- Links a figure's flat right arm to the level lever that swings it.
- The arm is 4 mm printed acrylic. Nothing may show on its face, and it gets warm in the sun.
- Datum: the lever's upright axis, at the lever's underside.
- Lever: aluminium, ends 180 out; three M3 threads open downward at 62, 116 and 170 out, 4 in front of the axis.
- Arm: its back is upright, 20 in front of the axis, and touches the lever's edge. Its lower edge falls from 54 below the datum at 44 out to 73 below at 197 out.
- Load: a brief 30 N on the hand, 461 out, down or backward.
- Yearly need: 20.

One face must meet the lever and one the arm, at a right angle, so this is an angle folded once from 3 mm 5052 aluminium, with a 4 mm inside radius. Laser cutting gives the outline and the three 3.4 mm screw holes in the lip.

Screws through the arm would show and start cracks, so I glue it. Acrylic grows some 0.23 mm more than aluminium over this length in 30 K. The face therefore stands 1 mm off the arm for a bed of soft MS polymer, and the lever's edge sets that gap.

The glue wants area where the arm pulls hardest. The face starts 22 mm deep near the axis and widens to 68 mm, running 35 mm past the lever's end: about 70 cm² in all. Peak peel at 30 N is estimated at 1.2 to 2 MPa, of 2.5, and needs a test. The glue face is left free of powder coat.

CAD program (build123d, mm):

```python
"""Arm bracket. Its lip is screwed under the lever, z = 0, and its face is lapped on the back of the right arm."""

from build123d import *

FACE = 4  # the one printed sheet that the figure and both arms are cut from
METAL = 3  # aluminium sheet of the base and of the plates behind the arms
BOND_LINE = 1  # of soft, solvent-free MS polymer adhesive between each arm and its plate
M3_CLEAR = 3.4
RIGHT_Y = 24
SHEET_BACK = FACE - RIGHT_Y  # the back of the front sheet and of the arm, from the axis
LEVER_LONG = 180
LEVER_TIP = 22
BRACKET_FROM, BRACKET_BEND, BRACKET_STEP = 50, 4, 10  # the arm's bracket, from the axis; inside radius; depth at which it runs on past the lever
BRACKET_FACE = [(215, BRACKET_STEP, 8), (215, 68, 12), (150, 60, 30), (BRACKET_FROM, 22, 5)]  # along and down; it widens where the arm bends most against it
BRACKET_SCREWS = [(-x, SHEET_BACK + 16) for x in (62, 116, 170)]  # M3, tapped in the lever


def outline(corners):
    """A face through (x, y, radius) corners."""
    with BuildSketch() as face:
        with BuildLine():
            FilletPolyline(*[c[:2] for c in corners], radius=[c[2] for c in corners], close=True)
        make_face()
    return face.sketch


def bracket_face(top):
    """The corners of the bracket's upright face as x, z, from its bend at the given height."""
    return [(-LEVER_LONG, top, 0), (-LEVER_LONG, -BRACKET_STEP, 2), *[(-x, -down, radius) for x, down, radius in BRACKET_FACE], (-BRACKET_FROM, top, 0)]


def bracket_lip(front):
    """The corners of the bracket's lip, from its bend at the given y."""
    rear = SHEET_BACK + LEVER_TIP
    return [(-BRACKET_FROM, front, 0), (-BRACKET_FROM, rear, 4), (-LEVER_LONG, rear, 4), (-LEVER_LONG, front, 0)]


front, outer = SHEET_BACK + BOND_LINE, BRACKET_BEND + METAL
with BuildPart() as bracket:
    extrude(outline(bracket_lip(front + outer)), amount=METAL, dir=(0, 0, -1))
    with BuildSketch(Plane.YZ.offset(-LEVER_LONG)):
        with Locations((front + outer, -outer)):
            Circle(outer)
            Circle(BRACKET_BEND, mode=Mode.SUBTRACT)
            Rectangle(outer, outer, align=(Align.MAX, Align.MIN), mode=Mode.INTERSECT)
    extrude(amount=LEVER_LONG - BRACKET_FROM)
    with BuildSketch(Plane.XZ.offset(-front)):
        add(outline(bracket_face(-outer)))
    extrude(amount=METAL, dir=(0, 1, 0))
    with Locations(*BRACKET_SCREWS):
        Hole(M3_CLEAR / 2, METAL)

result = bracket.part
```
